Turn a piston's 3 mm rise into equal outward travel of three gripper jaws, and pull them back. Heights: from the jaws' soles, piston down.

Each jaw, at 120° spacing, has a T-slot leaning inward at 35° from the axis. Its back meets the sole at 9.8 mm radius; depth 2.6 mm, width 6.5 mm, behind 2 mm lips with a 3.2 mm gap. This part drops in from above, inside jaw noses at 8.8 mm radius.

The body's room is 11 mm across, with a 6.05 mm slot running out along each jaw, open at the top and, at the floor, 11.5 mm in radius; whatever reaches past the room must go down through these slots. The room's floor is at −1.3 mm; nothing may pass 3.1 mm. Below it a 7 mm hole reaches −7 mm, with a 7 x 1.5 O-ring at −5 mm. The piston's 7 mm socket ends at −15.8 mm, another ring at −13.4 mm. An M3 screw enters 6.1 mm from below.

Loads: 220 N up, 194 N down, possibly on one jaw, 120 cycles a minute; some condensate. Yearly need: 2,000.

Stem and arms are one piece, so no joint can upset the centring. The steel is 16MnCr5: the stem is turned, the three arms are milled, and the part is case-hardened, then ground on a dividing head. The rod is hard-chromed against condensate.

Each arm ends in a T-rib 5.6 mm wide on a 2.6 mm web. The rib is 2.52 mm thick, which leaves 0.08 mm in the jaw's slot. If one jaw takes all 194 N, the force square to the slope is 194/sin 35° = 338 N; on a web of 2.6 × 4.8 mm that is 27 MPa.

The arms stop at 8.8 mm radius, so they drop straight down inside the jaws' noses. The head is 3.9 mm high and ends at 2.9 mm, under the limit.

The rod is 6.92 mm across and 14.8 mm long. Its end tapers at 20° to 6.2 mm, so it enters both O-rings without cutting them, and is tapped M3.

The model, in OpenSCAD:

```openscad
// Wedge: z from the underside of its head, which lies 1 mm below the jaws' soles when the piston is down.

$fn = 96;
eps = 0.01;

JAW_ANGLES = [90, 210, 330];
PISTON_STROKE = 3;
SLOPE = 35;  // of the hooks, from the axis
HOOK_PLAY = 0.08;  // square to the slope, between ground faces
ROD_PLAY = 0.08;  // before anodising and chrome, which leave 0.035
EDGE = 0.2;
LEAD_IN = 0.3;
SEAL_LEAD = 20;  // the angle of every hidden edge that an O-ring is pushed over
BODY_H = 35;
SLOT_Z = 27;
ROOM_Z = 25.7;
COVER_T = 1.5;
COVER_Z = BODY_H - COVER_T;
BORE = 20;
RECESS_DEPTH = 1.5;
RING_T = 1;
CAP_Z = RECESS_DEPTH + RING_T;
CAP_H = 3.5;
ROD_HOLE = 7;
HOOK_X = 9.8;  // the slot's back, at the jaw's sole
HOOK_T = 2.6;  // a grinding wheel passes through the jaw's slot, and through the grooves behind the wedge's rib
HOOK_W = 5.6;
WEB_W = 2.6;
HOOK_TIP = 8.8;  // cut back, so that its foot drops straight down between the jaw's nose and lips
HOOK_CORNER = 0.5;
CORE_DEPTH = 2 * HOOK_T;
PISTON_Z = CAP_Z + CAP_H;
SOCKET_Z = 5.2;  // the rod's end bears here
BOLT_D = 3;
WEDGE_Z = ROOM_Z + 0.3;
HEADROOM = 0.6;  // under the cover, jaws open; the piston can overrun its stroke by 0.4 at most
WEDGE_H = COVER_Z - HEADROOM - PISTON_STROKE - WEDGE_Z;
WEDGE_FILLET = 4;
ROD_D = ROD_HOLE - ROD_PLAY;
ROD_END_D = 6.2;  // smaller than the bore of a seal that sits in its gland
ROD_LEAD = (ROD_D - ROD_END_D) / 2 / tan(SEAL_LEAD);
ROD_L = WEDGE_Z - PISTON_Z - SOCKET_Z;
ROD_RELIEF = [6.6, 0.8];  // run-out for the grinding wheel
STEM_THREAD_DEPTH = 7.5;
STEM_DRILL = 2.5;
STEM_DRILL_DEPTH = 8.5;
DRILL_POINT = 140;

// Length of a twist drill's point.
function point_length(d) = d / 2 / tan(DRILL_POINT / 2);

// Points of an arc about c, from angle a to angle b.
function arc(c, r, a, b) =
    let (n = ceil(abs(b - a) * $fn / 360))
    [for (i = [0 : n]) let (t = a + (b - a) * i / n) c + r * [cos(t), sin(t)]];

function turn(p, a) = [p.x * cos(a) - p.y * sin(a), p.x * sin(a) + p.y * cos(a)];

// Outline of the three arms, counterclockwise, drawn in by inset.
function arms(inset = 0) =
    let (
        x = HOOK_TIP - HOOK_CORNER,
        y = HOOK_W / 2 - HOOK_CORNER,
        fillet_y = HOOK_W / 2 + WEDGE_FILLET,
        arm = concat(
            arc([x, -y], HOOK_CORNER - inset, -90, 0),
            arc([x, y], HOOK_CORNER - inset, 0, 90),
            arc([fillet_y / tan(60), fillet_y], WEDGE_FILLET + inset, -90, -150)
        )
    )
    [for (angle = JAW_ANGLES) for (p = arm) turn(p, angle - JAW_ANGLES[0])];

// The arms' prism, chamfered along its lower edge.
module head() {
    foot = arms(LEAD_IN);
    full = arms();
    n = len(full);
    polyhedron(
        points = concat(
            [for (p = foot) [p.x, p.y, 0]],
            [for (p = full) [p.x, p.y, LEAD_IN]],
            [for (p = full) [p.x, p.y, WEDGE_H]]
        ),
        faces = concat(
            [[for (i = [0 : n - 1]) i]],
            [[for (i = [n - 1 : -1 : 0]) 2 * n + i]],
            [for (k = [0, n]) for (i = [0 : n - 1])
                [k + i, k + n + i, k + n + (i + 1) % n]],
            [for (k = [0, n]) for (i = [0 : n - 1])
                [k + i, k + n + (i + 1) % n, k + (i + 1) % n]]
        )
    );
}

// A tapped or reamed hole with its chamfer and the drill's point, down from z = 0.
module blind_hole(d, depth, drill, drill_depth) {
    rotate_extrude()
        polygon([
            [0, eps], [0, -drill_depth - point_length(drill)], [drill / 2, -drill_depth], [drill / 2, -depth],
            [d / 2, -depth], [d / 2, -EDGE], [d / 2 + EDGE, 0], [d / 2 + EDGE, eps]
        ]);
}

// The back of a jaw's sloping slot, with the jaw's sole at z: x runs down the slope, z out of the wedge.
module hook_plane(z, angle = 0) {
    rotate([0, 0, angle])
        translate([HOOK_X, 0, z])
            rotate([0, 90 - SLOPE, 0])
                children();
}

module rod() {
    rotate_extrude()
        polygon([
            [0, eps], [0, -ROD_L], [ROD_END_D / 2, -ROD_L], [ROD_D / 2, ROD_LEAD - ROD_L],
            [ROD_D / 2, -ROD_RELIEF[1]], [ROD_RELIEF[0] / 2, -ROD_RELIEF[1]], [ROD_RELIEF[0] / 2, eps]
        ]);
}

module wedge() {
    // Three arms on a stem; the chamfer under them leads them into the body's slots and the jaws'
    difference() {
        head();

        // Each arm is sloped, and grooved on both sides to a T; with the jaws closed it pulls on their lips
        for (angle = JAW_ANGLES)
            hook_plane(SLOT_Z - WEDGE_Z, angle - JAW_ANGLES[0]) {
                translate([-BORE / 2, -BORE / 2, -HOOK_PLAY])
                    cube([BORE, BORE, WEDGE_H]);
                for (side = [0, 1])
                    mirror([0, side, 0])
                        translate([-BORE / 2, WEB_W / 2, -CORE_DEPTH])
                            cube([BORE, (BORE - WEB_W) / 2, CORE_DEPTH - HOOK_T]);
            }
    }

    // Rod, with a lead-in for its two seals and the piston bolt's thread
    difference() {
        rod();
        translate([0, 0, -ROD_L])
            rotate([180, 0, 0])
                blind_hole(BOLT_D, STEM_THREAD_DEPTH, STEM_DRILL, STEM_DRILL_DEPTH);
    }
}

wedge();
```
